A small air cylinder must hold pressure on whichever side of its piston is fed, in little length.
- The seal sits in a piston groove with a 14 mm floor, 2.6 mm wide, and runs in a polished 20 mm bore.
- Pressure from either side, 0.05 to 0.7 MPa, proof 1.05 MPa.
- 25 mm strokes at up to 500 mm/s, greased once, then unoiled air, -10 to 60 °C.
- At 0.05 MPa the return has only 13 N of thrust, and the rod's seal takes about 1 N of it.
- On assembly it passes recesses 20.8 mm across with 25° ramps.
- Yearly need: 20,000.

One symmetrical ring seals both ways, where lip seals would need two grooves. I mould it in NBR, with the mould's parting line beside the sealing bands, so that flash stays off them.

The ring measures 13.8 mm inside and 20.3 mm outside. Its section is 3.25 mm high in a 3 mm space, a squeeze of 0.25 mm or 8%. Crown and foot are round, with a radius of 1.1 mm, for narrow contact. The sides are waisted from 2.2 to 1 mm, which makes the section softer than a plain one of that width. The 2.6 mm groove leaves 0.4 mm beside it.

I estimate 31 N on the bore. At a friction of 0.2 that is 6 N of drag, about half of what the lowest pressure gives. Both figures need a test. Free, the ring is smaller than the 20.8 mm recesses, so their ramps guide it back into the bore.

The model, in OpenSCAD:

```openscad
// Piston seal. Waisted, with a round crown and foot: it seals both ways.

$fn = 96;

BORE = 20;
CORE_D = 14;
SEAL_T = 2.2;
SEAL_WAIST = 1;
SEAL_FOOT = 0.1;
SEAL_CROWN = 0.15;

inside = CORE_D / 2 - SEAL_FOOT;
outside = BORE / 2 + SEAL_CROWN;

module slot(length, width) {
    hull()
        for (side = [-1, 1])
            translate([side * (length - width) / 2, 0])
                circle(d = width);
}

module seal_profile() {
    difference() {
        slot(outside - inside, SEAL_T);
        for (side = [-1, 1])
            translate([0, side * SEAL_T / 2])
                circle(r = (SEAL_T - SEAL_WAIST) / 2);
    }
}

module seal() {
    rotate_extrude()
        translate([(inside + outside) / 2, 0])
            seal_profile();
}

seal();
```
